A right-angle gear motor of about 14.5 kg slides onto an indexer's camshaft. This plate ties its case to the housing and takes the reaction, up to 103 N·m.

Origin: the camshaft's axis, u horizontal toward the housing's middle, v up.

- Housing: flat side from u 60 to 165, v ±80. M8 threads at u 74, v ±40 and u 151, v ±57.5; Ø8 dowels at u 74 and 151, v 0.
- Gearhead: 145 mm square flange centred on the origin, with Ø11 holes 18 mm deep on a 122 mm square. From u 72.5 onward its case runs as close as 1 mm to your plate.
- A Ø97 bearing sleeve, centred at v 1, must come out past the plate with the gearhead off.
- The machine bed is at v −80.

The gearhead is tightened last, once the shaft has centred it. Indoors, 600 a year.

The gearhead sits beside the housing's flat side, so the plate has to bridge sideways. A flat piece of S235, 238 × 158 × 16 mm, milled and painted, is enough. The reaction bends it in its own plane, where it is stiffest: 103,000 × 79 / 4,070,000 = 2 MPa through the gearhead's holes.

The screws set the thickness. M10 × 30 screws pass through 18 mm of flange and have 12 mm left for the plate's threads. On the housing side the gear case runs as close as 1 mm, so the M8 heads are sunk 9 mm deep, with 7 mm of steel under them.

The Ø100 bore lets the sleeve out, 0.5 mm clear at the tightest point. The lower edge stays 1 mm above the bed.

The dowel nearer the shaft fits a round hole and places the plate. The other sits in a slot along their line and sets only the angle, so the spacing between them needn't be exact.

CAD program (build123d, mm):

```python
"""Adapter plate. x = u - 110 and y = v; z = 0 is the face on the housing, and z points to the gearhead."""

from build123d import *

CLEAR = {3: 3.4, 4: 4.5, 5: 5.5, 6: 6.6, 8: 9, 10: 11}  # ISO 273
COUNTERBORE = {3: (6, 3.2), 4: (8, 4.5), 5: (9.5, 5.5), 6: (11, 6.5), 8: (15, 9)}  # across and deep, for ISO 4762 heads
DOWEL = (8, 20)
DOWEL_SLOT = (10, DOWEL[0])  # long, and wide H7: it holds a dowel across its length only
BROKEN_EDGE = 0.3  # chamfer of the square edges that a hand meets
CENTRES = 110
PLATE, PLATE_HEIGHT, PLATE_FRONT, PLATE_BACK, PLATE_CORNER = 16, 158, -184.5, 53.5, 10
PLATE_BACK_SCREWS = [(41, 57.5), (41, -57.5)]  # x, and height over the camshaft
PLATE_FRONT_SCREWS = [(-36, 40), (-36, -40)]
PLATE_SCREWS = PLATE_BACK_SCREWS + PLATE_FRONT_SCREWS
PLATE_DOWELS, PLATE_BORE = [(41, 0), (-36, 0)], 100  # the sleeve passes through the bore
CASE_BOLTS = 122
DOWN = (Align.CENTER, Align.CENTER, Align.MAX)


def drill(places, d, depth):
    with Locations(*places):
        Cylinder(d / 2, depth, align=DOWN, mode=Mode.SUBTRACT)


def dowel_slots(places, depth):
    """Each lies along the x of its place."""
    with BuildSketch(*places) as slots:
        SlotOverall(*DOWEL_SLOT)
    extrude(slots.sketch, -depth, mode=Mode.SUBTRACT)


def counterbore(places, screw, depth):
    drill(places, CLEAR[screw], depth)
    drill(places, *COUNTERBORE[screw])


def lead_in(mouth, d, size):
    with Locations(mouth):
        Cone(d / 2, d / 2 + size, size, align=DOWN, mode=Mode.SUBTRACT)


CASE_HOLES = list(GridLocations(CASE_BOLTS, CASE_BOLTS, 2, 2))

with BuildPart() as plate:
    with BuildSketch():
        with Locations((PLATE_FRONT, 0)):
            RectangleRounded(PLATE_BACK - PLATE_FRONT, PLATE_HEIGHT, PLATE_CORNER, align=(Align.MIN, Align.CENTER))
    extrude(amount=PLATE)
    drill([Pos(-CENTRES, 0, PLATE)], PLATE_BORE, PLATE)
    chamfer(plate.edges().filter_by(Plane.XY), BROKEN_EDGE)
    drill([Pos(-CENTRES, 0, PLATE) * hole for hole in CASE_HOLES], 10, PLATE)  # M10
    counterbore([Pos(*hole, PLATE) for hole in PLATE_SCREWS], 8, PLATE)
    for hole in PLATE_SCREWS:
        lead_in(Pos(*hole, PLATE), COUNTERBORE[8][0], BROKEN_EDGE)
    far, near = (Pos(*hole, PLATE) for hole in PLATE_DOWELS)
    drill([near], DOWEL[0], PLATE)  # H7; the dowel nearer the camshaft places the plate, the other only sets its angle
    dowel_slots([far], PLATE)

result = plate.part
```
